In a robot joint this part links motor, brake and strain wave gear at 3,000 rpm, with up to 1.32 N m. Positions run along the axis from the joint's datum, positive toward the output. Bearings of 17 × 26 × 5 mm sit at −33.5 to −28.5 and 2 to 7. The glued rotor, 20 mm in the bore, lies from −24 to −2. The gear's wave generator (14 to 25), bored 16.99 mm for a press fit, and the hubs of brake and encoder (−50.5 to −39.5), bored 17.05 mm to slide on, have a flat 8 mm from the axis. Grease seals run on 17 mm at 9.4 to 12.4 and on 16 mm at 48.5 to 51.5. A 12 mm cable tube turns slowly inside, along the whole length. The gear also pushes the shaft toward the output as it drives, and toward the motor as it brakes, where no full shoulder can hold the front bearing's ring or the wave generator. 2,000 a year.

Seal lips rubbing at 2.7 m/s and repeated press fits call for steel, so the shaft is turned from 42CrMo4 in collets from both ends. Journals and seal tracks are then ground.

A 13.5 mm bore leaves 0.75 mm round the cable tube. Under the flats 1.25 mm of wall remains. Taken as a 16 mm tube, the shaft sees 1,320 × 8 / 3,173 = 3.3 MPa in shear, so the thin wall is no concern.

Both journals are 17.007 to 17.015 mm. That interference holds the front ring and the wave generator against thrust toward the motor. In the other direction the shoulder at 2 mm bears on the front ring, but the wave generator still has only its press fit. A collar of 22 mm, from −2 to 0, gives the rotor its stop while the glue sets.

Two milled flats, 8 mm from the axis, drive the wave generator at one end and the brake at the other. The nose steps down to just under 16 mm for the output seal.

The part in CadQuery (millimetres):

```python
"""Rotor shaft large."""

import cadquery as cq

SLIP = 0.04

# z runs toward the output, from the edge of the link that holds the motor.
collar = 11
lip = 1.5
gear_length = 36
stator_length = 28

STATOR_FRONT = 1
BEARING_BORE = 17
BEARING_Z = 2
JOURNAL_D = BEARING_BORE + 0.01
NOSE_D = 16
SEAL_T = 3
CAM_LENGTH = 11
CAM_INSET = 1.5
SEAT_T = 5.5
SEAT_SPIGOT = 1.5
SHAFT_BORE, ROTOR_BORE, SHAFT_FLAT = 13.5, 20, 8
DISC_HUB = (4, 10.5)  # from and to, behind the brake seat
ENCODER_T = 4.5

gear_z = collar + lip
stator_z = STATOR_FRONT - stator_length
back_z = stator_z - 3
brake_z = back_z - SEAT_T
encoder_z = brake_z - DISC_HUB[1]
shaft_back = encoder_z - ENCODER_T + 0.3
ring_z = gear_z + gear_length
shaft_front = gear_z + CAM_INSET + CAM_LENGTH
nose_z = ring_z - 1 + SEAL_T
cam_z = shaft_front - CAM_LENGTH

journal, nose, seat, rear = JOURNAL_D / 2, (NOSE_D - SLIP) / 2, (ROTOR_BORE - SLIP) / 2, back_z + SEAT_SPIGOT
shaft_outside = [
    (journal - 0.3, shaft_back), (journal, shaft_back + 0.3), (journal, rear), (seat - 0.3, rear), (seat, rear + 0.3), (seat, -2), (11, -2), (11, 0),
    (seat, 0), (seat, BEARING_Z), (journal, BEARING_Z), (journal, shaft_front - 0.6), (journal - 0.3, shaft_front),
    (nose, shaft_front), (nose, nose_z - 0.6), (nose - 0.3, nose_z),
]

bore = SHAFT_BORE / 2
shaft_inside = [(bore + 0.3, shaft_back), (bore, shaft_back + 0.3), (bore, nose_z - 0.3), (bore + 0.3, nose_z)]

# From and to along the shaft: the flat for brake disc and encoder ring, and the one for the wave generator.
shaft_flats = (shaft_back, brake_z - DISC_HUB[0]), (cam_z, shaft_front)

shaft = (
    cq.Workplane("XZ")
    .polyline(shaft_outside + shaft_inside[::-1])
    .close()
    .revolve(360, (0, 0), (0, 1))
)
for z0, z1 in shaft_flats:
    shaft = shaft.cut(
        cq.Workplane("XY", origin=(SHAFT_FLAT, 0, z0)).box(2, 10, z1 - z0, centered=(False, True, False))
    )

result = shaft
```
